A servo measures its output angle with a potentiometer, and this piece links the two. Any play here becomes hunting at the output, yet the shaft must take no side or end load, and the gear must lift off by hand.

Datum: the mouth of the socket in the gear's underside, heights upwards. The socket is 4.6 × 4.2 mm with R0.8 corners, 3.6 mm deep, in aluminium; a Ø4.3 hole goes on above it. The piece must stay in the gear. The potentiometer's shaft is Ø3 mm with two flats 1.8 mm apart, which face the socket's long sides. The flats begin at −0.3 mm and the tip stands at 2.0 mm. The gear floats 0.15 mm along its axis.

Turning the potentiometer takes 1 mN m. It works from −10 to 60 °C, and we need 20,000 a year.

No play and no end load together call for a spring grip that can slide. The insert is a clip: a back 1.0 mm thick at the top of the socket, with two jaws 2.6 mm long hanging from it. The back is 0.06 mm oversize and chamfered, so it presses in and stays when the gear is lifted.

The jaws are 3.0 mm wide and 0.8 mm thick. Only small pads near their tips touch the flats, each 0.045 mm tight. That gives an estimated 3 N a side. Before a jaw lifts, the flats can pass on about 2 × 3 N × 1.2 mm = 7 mN m, well over the 1 mN m needed. Behind each jaw 0.3 mm stays free for it to spring.

The shaft's tip ends 0.6 mm below the back, so the gear's float never pushes on it. Acetal is springy and slides well on the shaft. Lead-ins at the jaws' mouth guide the flats in, and the shape moulds in two plates.

The model, in FreeCAD:

```python
"""Drive insert. A clip: its back is pressed into the gear's socket, and two jaws hang from it onto the potentiometer's flats."""

import FreeCAD as App
import Part
from FreeCAD import Vector

lead_in = 0.3
socket_l = 4.6
socket_w = 4.2
socket_r = 0.8
insert_t, insert_grip, jaw_l, jaw_w, jaw_t, jaw_pad, jaw_pad_l, jaw_nip = 1.0, 0.06, 2.6, 3.0, 0.8, 0.15, 0.4, 0.045
pot_flats = 1.8

pad_y = pot_flats / 2 - jaw_nip
jaw_y, pad_z = pad_y + jaw_pad, lead_in + jaw_pad_l

back_l, back_w = socket_l + insert_grip, socket_w + insert_grip
back = Part.makeBox(back_l, back_w, insert_t, Vector(-back_l / 2, -back_w / 2, jaw_l))
corners = [e for e in back.Edges if abs(e.CenterOfMass.z - (jaw_l + insert_t / 2)) < 1e-4]
back = back.makeFillet(socket_r + insert_grip / 2, corners)
rim = [e for e in back.Edges if abs(e.CenterOfMass.z - (jaw_l + insert_t)) < 1e-4]
back = back.makeChamfer(lead_in, rim)

profile = [(pad_y + lead_in, 0), (jaw_y + jaw_t, 0), (jaw_y + jaw_t, jaw_l), (jaw_y - jaw_pad, jaw_l), (jaw_y, jaw_l - jaw_pad),
           (jaw_y, pad_z + lead_in), (pad_y, pad_z), (pad_y, lead_in)]
points = [Vector(-jaw_w / 2, y, z) for y, z in profile]
jaw = Part.Face(Part.makePolygon(points + points[:1])).extrude(Vector(jaw_w, 0, 0))

result = back.multiFuse([jaw, jaw.mirror(Vector(0, 0, 0), Vector(0, 1, 0))]).removeSplitter()
Part.show(result)
```
